A small air pump needs its motor's rotation turned into a stroke of 1.6 mm. This part sits on the motor shaft, 2.0 mm across and 8 mm long from the motor's face, and turns in the eye of a connecting rod. The eye has a bore of 5.16 mm, is 3 mm wide and is centred 5 mm from the motor's face. A fixed wall 2 mm thick lies against that face. The part is already on the shaft when the motor is fitted, and must pass through a 5.3 mm hole in the wall, centred 0.8 mm off the shaft's axis. Nothing may reach past the shaft's end. The rod pushes and pulls with up to 5 N at about 3050 rpm, in grease. 10,000 are needed a year.

Half the stroke is the offset, so the shaft's bore lies 0.8 mm off the centre of a round journal. The journal is 5 mm across: it runs in the rod's eye with 0.16 mm of clearance and passes the 5.3 mm hole. On the thin side, 0.7 mm of metal remains beside the bore over 3.8 mm of the length; it narrows to 0.5 mm at the countersink's mouth and to 0.3 mm at the chamfered end.

It is 4.4 mm long, which covers the 3 mm eye with 0.7 mm to spare at each end. Placed centrally in the eye, it stays 0.8 mm clear of the fixed wall and 0.8 mm short of the shaft's end.

The bore is 1.98 mm, a press fit on the 2 mm shaft, so no grub screw is needed in so small a part. Rod force makes only 5 x 0.8 = 4 Nmm of torque. Free-cutting brass is turned from bar and tumbled smooth. A countersink leads the shaft in, and a 0.4 mm chamfer leads the journal into the eye.

CAD program (CadQuery, mm):

```python
"""Eccentric. Pressed on to the rod's line by a recessed punch while an anvil's pin backs the shaft through the motor's end; it runs in grease.

The origin is on the journal's axis at its outer end, 7.2 mm from the motor's face. Z points away from the motor, and the shaft's axis is at x = -0.8.
"""

import cadquery as cq

THROW = 0.8
JOURNAL_D = 5
JOURNAL_L = 4.4
SHAFT_D = 2
ECCENTRIC_BORE = SHAFT_D - 0.02

eccentric = (
    cq.Workplane("XY")
    .circle(JOURNAL_D / 2)
    .extrude(-JOURNAL_L)
    .faces(">Z")
    .edges()
    .chamfer(0.4)
    .faces("<Z")
    .workplane(origin=(-THROW, 0, -JOURNAL_L))
    .cskHole(ECCENTRIC_BORE, SHAFT_D + 2 * 0.2, 90)
)

result = eccentric
```
